An insulating section ends a 690 V knife switch and houses its detent; 20,000 a year. From shaft axis and pole mid-plane, the next section starts at −2 mm, a bracket at +36.5 mm; 4 mm terminals on the mid-plane each pull 578 N outward: one upward, 26 mm wide, flaring below 57 mm to 82 mm at 30 mm, two downward, 18 to 41 mm off-centre, with 6×5 mm inward lugs 38 mm down. The rotor steps from 36 to 29 mm at +16 mm, blades sweep 45.3 mm, 31×61.6 mm chutes clip 36 mm out front and rear, 10 mm tubes on M5 studs end at +23 mm, 37 mm above and below; against the bracket, 12 mm rollers, on springs seated 55.6 mm out along a line rising 45° rearward, hold a 12 mm cam whose lugs, 28.5 mm out, stop 14 mm beside it under 40 N·m.

Two hollows meet here: the pole's chamber on one side and a 12.5 mm deep well for the 12 mm cam on the other. A 4 mm floor lies between them. The piece is compression moulded in BMC along the shaft and parted in that floor, so each hollow opens outward.

Channels 12.3 mm wide guide the rollers. Their walls, about 8 mm thick, are also the stops for the cam's lugs. The 48 mm bore round the cam tapers them to an edge just there: 22 mm out, at the middle of the lugs' contact, 14 − √(24² − 22²) = 4.4 mm is left. If both lugs share the load, each wall takes 40,000 / (2 × 22) = 910 N, which needs a test.

The 36.4 mm rotor bore ends in a shoulder at 16.2 mm, and a 29.4 mm bore carries the journal beyond it. The tube holes end in the floor too. Only a 5.5 mm hole goes on through a solid boss, so the stud clamps the moulding and not the tube.

The terminals lie in pockets open to the seam. Flared flanks wedge in the top wall, and the lugs bear on the bottom wall.

The part in CadQuery (millimetres):

```python
"""Detent end."""

from math import radians, tan
import cadquery as cq

PITCH = 50
DRAFT = 0.6
BAR_T = 4
BAR_W = 26
BAR_TIP = 82
ROW = 31
FLARE, SADDLE = 57, (11, 25)  # where the common widens round the stud, and its arch over the rotor
TONGUE_TIP, TONGUE_HEEL, STEP = 21, 30, 3
KEY_AT, KEY_W, KEY_L, STEP_AT = 38, 5, 6, 49  # a throw terminal's lug lies inside the wall and its step outside
BODY, BODY_R, HALF_LENGTH, SEAM_EDGE = 97, 6, 86.5, 0.3
WINDOW_H, WINDOW_W, REBATE_W, REBATE_D = 62, 32, 47, 6
CHAMBER_X, CHAMBER_Y, CHAMBER_W = 72, 79, 40
RING_D, RING_GAP = 45, 22
STUD_AT = 37
STUD_BOSS = 16
TUBE_D = 10
RUN = 0.4
SEAT = 0.3
WELL_X, WELL_Y, WELL_D = 79, 85, 12.5  # hollow behind each bracket
SEAM = -BAR_T / 2  # seams lie at one face of the terminals
END = HALF_LENGTH - PITCH  # from an outer pole to its bracket
END_PARTING = END - WELL_D - 0.3
STUD_HOLE = 5.5
DRUM_D = 36
DRUM_END = 16
JOURNAL_D = 29
CAM_CREST = 24
GUIDE_ANGLE, GUIDE_W, GUIDE_END, ROLLER_D = 135, 28, 55.6, 12
GAP = 0.2  # end play at each end of each rotor segment


def level(z, way=1):
    return cq.Workplane(cq.Plane(origin=(0, 0, z), xDir=(1, 0, 0), normal=(0, 0, way)))


def slant(depth):
    return abs(depth) * tan(radians(DRAFT))


def about_y(corners):
    return [*corners, *[(-x, y, r) for x, y, r in corners[::-1] if x]]


def rounded(width, height, r):
    return cq.Sketch().rect(width, height).vertices().fillet(r)


def outline(corners):
    """The wire round corners (x, y, radius)."""
    points = [cq.Vector(x, y, 0) for x, y, r in corners]
    face = cq.Face.makeFromWires(cq.Wire.makePolygon(points, close=True))
    for point, (x, y, r) in zip(points, corners):
        if r:
            corner = min(face.Vertices(), key=lambda v: (v.Center() - point).Length)
            face = face.fillet2D(r, [corner])
    return face.outerWire()


def cored_hole(body, x, y, d, parting, faces):
    """Cut a hole that widens from the parting toward each face."""
    for face in faces:
        way = 1 if face > parting else -1
        cone = cq.Solid.makeCone(
            d / 2, d / 2 + slant(face - parting), abs(face - parting),
            pnt=cq.Vector(x, y, parting), dir=cq.Vector(0, 0, way),
        )
        body = body.cut(cq.Workplane(obj=cone))
    return body


INNER, OUTER = ROW - BAR_W / 2, ROW + BAR_W / 2
COMMON = about_y([(BAR_W / 2, BAR_TIP, 2), (BAR_W / 2, FLARE, 2), (OUTER - STEP, TONGUE_HEEL, 3), (INNER, TONGUE_TIP, 4), (*SADDLE, 6)])
THROW_BAR = [(INNER, -BAR_TIP, 2), (OUTER, -BAR_TIP, 2), (OUTER, -STEP_AT, 1), (OUTER - STEP, -STEP_AT, 1),
             (OUTER - STEP, -TONGUE_HEEL, 3), (INNER, -TONGUE_TIP, 4),
             (INNER, KEY_W / 2 - KEY_AT, 1), (INNER - KEY_L, KEY_W / 2 - KEY_AT, 1), (INNER - KEY_L, -KEY_W / 2 - KEY_AT, 1), (INNER, -KEY_W / 2 - KEY_AT, 1)]


def housing(faces, parting):
    """A section between two faces, with half a chamber."""
    low, high = faces
    section = rounded(BODY, BODY, BODY_R)
    body = (
        level(parting).placeSketch(section).extrude(high - parting, taper=DRAFT)
        .union(level(parting, -1).placeSketch(section).extrude(parting - low, taper=DRAFT))
        .faces("<Z or >Z").edges().chamfer(SEAM_EDGE)
    )
    floor = CHAMBER_W / 2
    body = body.cut(
        level(SEAM).placeSketch(rounded(CHAMBER_X, CHAMBER_Y, 3)).extrude(floor - SEAM, taper=DRAFT)
    )
    # windows for the chutes
    body = body.cut(level(SEAM).rect(2 * BODY, WINDOW_H).extrude(WINDOW_W / 2 - SEAM, taper=DRAFT))
    body = body.cut(
        level(SEAM).rarray(BODY, 1, 2, 1).rect(2 * REBATE_D, WINDOW_H)
        .extrude(REBATE_W / 2 - SEAM, taper=DRAFT)
    )
    # bosses round the studs
    body = body.union(
        level(floor, -1).rarray(1, 2 * STUD_AT, 1, 2).circle(STUD_BOSS / 2)
        .extrude(floor - SEAM, taper=DRAFT)
    )
    # bearing ring
    body = body.union(
        level(floor, -1).circle(RING_D / 2).extrude((CHAMBER_W - RING_GAP) / 2, taper=DRAFT)
    )
    # pockets of the three terminals
    for corners in (COMMON, THROW_BAR, [(-x, y, r) for x, y, r in THROW_BAR]):
        pocket = cq.Sketch().face(outline(corners).offset2D(SEAT)[0])
        body = body.cut(level(SEAM).placeSketch(pocket).extrude(BAR_T + 0.05, taper=DRAFT))
    return body


faces, parting = (SEAM, END), END_PARTING
floor = END - WELL_D
body = housing(faces, parting)
body = body.cut(
    level(END, -1).placeSketch(rounded(WELL_X, WELL_Y, BODY_R)).extrude(WELL_D, taper=DRAFT)
)
body = body.union(
    level(floor).rarray(1, 2 * STUD_AT, 1, 2).circle(STUD_BOSS / 2 - 0.5).extrude(WELL_D, taper=DRAFT)
)

# channels for the rollers; their outer sides are the stops at I and II
guide = (
    cq.Sketch()
    .rect(2 * BODY, GUIDE_W, angle=GUIDE_ANGLE)
    .rect(WELL_X + 2, WELL_Y + 2, mode="i")
)
body = body.union(level(floor).placeSketch(guide).extrude(WELL_D, taper=DRAFT))
body = cored_hole(body, 0, 0, 2 * CAM_CREST, floor, (END,))
body = body.cut(
    level(END, -1).transformed(rotate=(0, 0, -GUIDE_ANGLE))
    .rect(2 * GUIDE_END + slant(WELL_D), ROLLER_D + SEAT + 2 * slant(WELL_D))
    .extrude(WELL_D, taper=DRAFT)
)

body = cored_hole(body, 0, 0, DRUM_D + RUN, DRUM_END + GAP, faces[:1])
body = cored_hole(body, 0, 0, JOURNAL_D + RUN, parting, faces)
for y in (STUD_AT, -STUD_AT):  # the tube ends in the floor, so the nut clamps through a solid boss
    body = cored_hole(body, 0, y, TUBE_D + SEAT, parting, faces[:1])
    body = cored_hole(body, 0, y, STUD_HOLE, parting, faces[1:])

result = body
```
